The terminal box on the side of a pump motor needs a cover that fitters remove with a screwdriver and that keeps out dust and splashes; 1,500 a year. The box's rim is 98.5 square outside, with 2 mm corners, and its opening, 91 across, goes round a post in each corner. The posts have M4 threads, 9 deep, on an 84 mm square, and a rubber gasket, 1.25 thick when squeezed, lies between. The screws are M4 x 12 with pan heads 8 across and 3.1 high. Nothing may stand out more than 15 from the gasket, and a flat field for a label is wanted on the front.

A rigid lid presses a gasket evenly between four corner screws, where thin sheet would bow. This one is grey iron, 99 square and 6 thick, sand cast face down with 2° of draft on its edges. The joint face is milled flat.

The corners are milled down by 2 round each screw. That gives the heads a true seat on a cast face and leaves 4 of iron under them. An M4 x 12 then reaches 12 - 4 - 1.25 = 6.75 into the box, within its 9 of thread. The heads stand only 1.1 above the front.

The front has a panel 0.8 deep with a raised field for the label, 64 x 30 at its foot and 63 x 29 on its flat top. The panel's corners are cut off at 11, so that it stays clear of the screw pockets. Holes of 4.5 allow for scatter between lid and box.

The model, in OpenSCAD:

```openscad
// Box lid.

$fn = 96;

CLEARANCE = 4.5;
BOX_CORNER = 2;
LID_W = 99;
LID_T = 6;
LID_POCKET = 2;
LID_POCKET_W = 13.5;
LID_POCKET_R = 4.5;
LID_SCREW_PITCH = 84;
PANEL = [84, 80];
BADGE = [64, 30];
PANEL_DEPTH = 0.8;

LID_TAPER = 2;
PANEL_TAPER = 30;
PANEL_CHAMFER = 11;
eps = 0.01;

// Measures size at z = 0 and narrows upwards; the base runs on eps below.
module tapered_rect(size, h, taper) {
    base = size + 2 * eps * tan(taper) * [1, 1];
    tip = size - 2 * h * tan(taper) * [1, 1];
    translate([0, 0, -eps])
        linear_extrude(height = h + eps, scale = [tip[0] / base[0], tip[1] / base[1]])
            square(base, center = true);
}

module corners(pitch) {
    for (x = [-1, 1], y = [-1, 1])
        translate([x * pitch / 2, y * pitch / 2, 0])
            children();
}

module body() {
    hull()
        corners(LID_W - 2 * BOX_CORNER)
            cylinder(h = LID_T, r1 = BOX_CORNER, r2 = BOX_CORNER - LID_T * tan(LID_TAPER));
}

module panel() {
    // The turned square cuts the four corner chamfers.
    diagonal = (PANEL[0] + PANEL[1] - 2 * PANEL_CHAMFER) / sqrt(2);
    translate([0, 0, LID_T])
        mirror([0, 0, 1])
            intersection() {
                tapered_rect(PANEL, PANEL_DEPTH, PANEL_TAPER);
                rotate(45)
                    tapered_rect([diagonal, diagonal], PANEL_DEPTH, PANEL_TAPER);
            }
}

module badge() {
    translate([0, 0, LID_T - PANEL_DEPTH])
        tapered_rect(BADGE, PANEL_DEPTH, PANEL_TAPER);
}

module lid_body() {
    difference() {
        body();
        panel();
    }
    badge();
}

module pockets() {
    translate([0, 0, LID_T - LID_POCKET])
        corners(LID_W)
            linear_extrude(height = LID_POCKET + eps)
                offset(r = LID_POCKET_R)
                    square(2 * (LID_POCKET_W - LID_POCKET_R), center = true);
}

module lid() {
    difference() {
        lid_body();
        pockets();
        corners(LID_SCREW_PITCH)
            translate([0, 0, -eps])
                cylinder(h = LID_T + 2 * eps, d = CLEARANCE);
    }
}

lid();
```
